This piece closes the top of a pneumatic barrel and lets air in above the piston. Heights are from the barrel's top face.
- Barrel: 100 mm bore, four M8 threads on an 88 mm square.
- Air comes up a 6 mm duct in the barrel's wall at (48, 31.5) from the axis and must reach the piston's room through at least 5 mm clear.
- Piston: its 99.4 mm rim must stop 5.5 mm below the face. Inside that rim a hub, 88 mm at its widest, and a stud rise to 17.5 mm above the face.
- A rubber buffer 50 mm across, free top at 21 mm, is to be squeezed by 2 mm at rest.
- Pressure up to 0.8 MPa, or 6.3 kN; coolant mist outside.
- 4,000 a year.

The buffer puts the inner roof at 19 mm, and a 5 mm top brings the cover to 24 mm. As a plate of 44.5 mm radius under 0.8 MPa, that top sees 48 MPa with a clamped edge and 79 with a free one, well under the 185 of A356-T6.

The screw ears are solid and thick beside a thin top, which suits a gravity die; the die also leaves the piston's room hollow. Three ears slope outward from about 19 down to 13 mm. The fourth stays tall, because the air way runs inside it: a 6 mm hole up from the duct meets another drilled outward from the room at 20 degrees.

A turned spigot 5.5 mm deep centres the cover, carries an O-ring and stops the piston's rim. The duct has its own O-ring in a recess 1.15 mm deep.

CAD program (CadQuery, mm):

```python
"""Cover."""

from math import hypot, radians, tan
import cadquery as cq

AIR_BORE = 100
SPIGOT_PLAY = 0.1
DRAFT = 2
SQUARE = 88  # barrel screws
EAR_ROOT, EAR_TIP = 84, 150  # the low ears slope between these diameters
BARREL_D = 108
LOBE_W = 20
ROOT_R = 4
DUCT_AT, DUCT_LOBE, DUCT_D, DUCT_SEAL = (48, 31.5), (46, 32.5), 6, 12
RECESS = 1.15  # for face O-rings of 1.5
SPIGOT_H, SPIGOT_GROOVE = 5.5, (96.8, 1.4, 2.65)  # grooves are (diameter, z, width)
SCREW_HOLE = 9
SCREW_BORE = 14
SCREW_GRIP = 8.5
COVER_H, COVER_TOP_D, COVER_EARS, COVER_SLOPE, COVER_WALL, COVER_ROOM = 24, 99.5, (21, 12), 5, 5, 91
COVER_DUCT_L, COVER_DRILL_Z, COVER_DRILL_L, COVER_SLANT = 17, 9, 15, 20  # from the cover's room to its duct
CORNERS = [(x * SQUARE / 2, y * SQUARE / 2) for x, y in ((1, 1), (-1, 1), (-1, -1), (1, -1))]


def turned(*points):
    """A solid of revolution about z through (diameter, z) points."""
    return cq.Workplane("XZ").polyline([(d / 2, z) for d, z in points]).close().revolve(360, (0, 0, 0), (0, 1, 0))


def ring(d1, z, width, d2):
    return turned((d1, z), (d2, z), (d2, z + width), (d1, z + width))


def drilled(at, along, *steps):
    """The room of a hole from above its mouth, in (diameter, depth) steps, with the drill's point."""
    tops = [-1] + [depth for _, depth in steps]
    wall = [p for (d, depth), top in zip(steps, tops) for p in ((d, top), (d, depth))]
    tool = turned((0, -1), *wall, (0, tops[-1] + 0.3 * steps[-1][0]))
    return tool.val().moved(cq.Location(cq.Plane(at, (-DUCT_AT[1], DUCT_AT[0], 0), along)))


def low_ear():
    """A drafted lobe out to the second corner screw, with a sloping top."""
    r, tip = LOBE_W / 2, hypot(*CORNERS[1])
    root = 0.7 * tip
    lobe = (
        cq.Workplane("XY")
        .moveTo(root, -r)
        .lineTo(tip, -r)
        .threePointArc((tip + r, 0), (tip, r))
        .lineTo(root, r)
        .threePointArc((root - r, 0), (root, -r))
        .close()
        .extrude(COVER_H, taper=DRAFT)
        .rotate((0, 0, 0), (0, 0, 1), 135)
    )
    # the slope runs on to the axis, inside the cover
    peak = COVER_EARS[1] + (COVER_EARS[0] - COVER_EARS[1]) * EAR_TIP / (EAR_TIP - EAR_ROOT)
    ear = lobe.intersect(turned((0, 0), (EAR_TIP, 0), (EAR_TIP, COVER_EARS[1]), (0, peak)))
    return ear.faces(">Z").edges().fillet(1.2)


def duct_ear():
    """The tall drafted lobe at the first corner screw, widened for the air duct."""
    r = LOBE_W / 2
    corner, duct = cq.Vector(*CORNERS[0]), cq.Vector(*DUCT_LOBE)
    end = (duct - corner).normalized()
    side = cq.Vector(-end.y, end.x)
    left = cq.Vector(-1, 1).normalized()
    start, flank, root = duct - side * r, corner + side * r, corner * 0.6 + left * r
    return (
        cq.Workplane("XY")
        .moveTo(start.x, start.y)
        .threePointArc(duct + end * r, duct + side * r)
        .lineTo(flank.x, flank.y)
        .threePointArc(corner + (side + left).normalized() * r, corner + left * r)
        .lineTo(root.x, root.y)
        .close()
        .extrude(COVER_H, taper=DRAFT)
    )


def on_cone(p):
    """Whether a point lies on the cover's conical wall, away from its rims and seam."""
    wall_d = BARREL_D - (BARREL_D - COVER_TOP_D) * p.z / COVER_H
    return 0.1 < p.z < COVER_H - 0.1 and abs(p.y) > 1 and abs(2 * hypot(p.x, p.y) - wall_d) < 0.04


SPIGOT = [(AIR_BORE - SPIGOT_PLAY, 0), (AIR_BORE - SPIGOT_PLAY, SPIGOT_H - 0.5), (AIR_BORE - 1, SPIGOT_H)]
COVER_WAY = cq.Vector(*DUCT_AT, hypot(*DUCT_AT) * tan(radians(COVER_SLANT))).normalized()
COVER_DRILL = cq.Vector(*DUCT_AT).normalized() * (COVER_ROOM / 2 - 2.5) + cq.Vector(0, 0, COVER_DRILL_Z)


def cover_form():
    """The cover above the barrel's end: three low ears, and a tall one over the duct."""
    form = duct_ear().union(turned((0, 0), (BARREL_D, 0), (COVER_TOP_D, COVER_H), (0, COVER_H)))
    ear = low_ear()
    for angle in (0, 90, 180):
        form = form.union(ear.rotate((0, 0, 0), (0, 0, 1), angle))
    form = form.edges().filter(lambda e: all(on_cone(p) for p in e.positions([0.2, 0.5, 0.8]))).fillet(ROOT_R)

    slope = cq.Location((0, 0, 0), (0, 0, 1), 45) * cq.Location((COVER_TOP_D / 2 + 2, 0, COVER_H), (0, 1, 0), COVER_SLOPE)
    form = form.cut(cq.Workplane("XY").box(100, 100, 20, centered=(True, True, False)).val().moved(slope))
    return (
        form.faces()
        .filter(lambda f: f.normalAt().z > 0.99 and f.Center().z > COVER_EARS[0])
        .edges("not |(1,-1,0)")
        .fillet(1.2)
    )


def cover_room():
    """What the die leaves hollow for the piston's hub and nut."""
    room = turned((0, -SPIGOT_H - 2), (COVER_ROOM + 0.2, -SPIGOT_H - 2), (COVER_ROOM - 2, COVER_H - COVER_WALL), (0, COVER_H - COVER_WALL))
    return room.faces(">Z").edges().fillet(3)


cover = (
    cover_form()
    .union(turned((0, 0), *SPIGOT, (0, SPIGOT_H)).rotate((0, 0, 0), (1, 0, 0), 180))
    .cut(ring(*SPIGOT_GROOVE, AIR_BORE + 1).rotate((0, 0, 0), (1, 0, 0), 180))
    .cut(cover_room())
    .copyWorkplane(cq.Workplane("XY", origin=(0, 0, COVER_H)))
    .pushPoints(CORNERS)
    .cboreHole(SCREW_HOLE, SCREW_BORE, COVER_H - SCREW_GRIP)
    .cut(drilled(cq.Vector(*DUCT_AT, 0), cq.Vector(0, 0, 1), (DUCT_SEAL, RECESS), (DUCT_D, COVER_DUCT_L)))
    .cut(drilled(COVER_DRILL, COVER_WAY, (DUCT_D, COVER_DRILL_L)))
)

result = cover
```
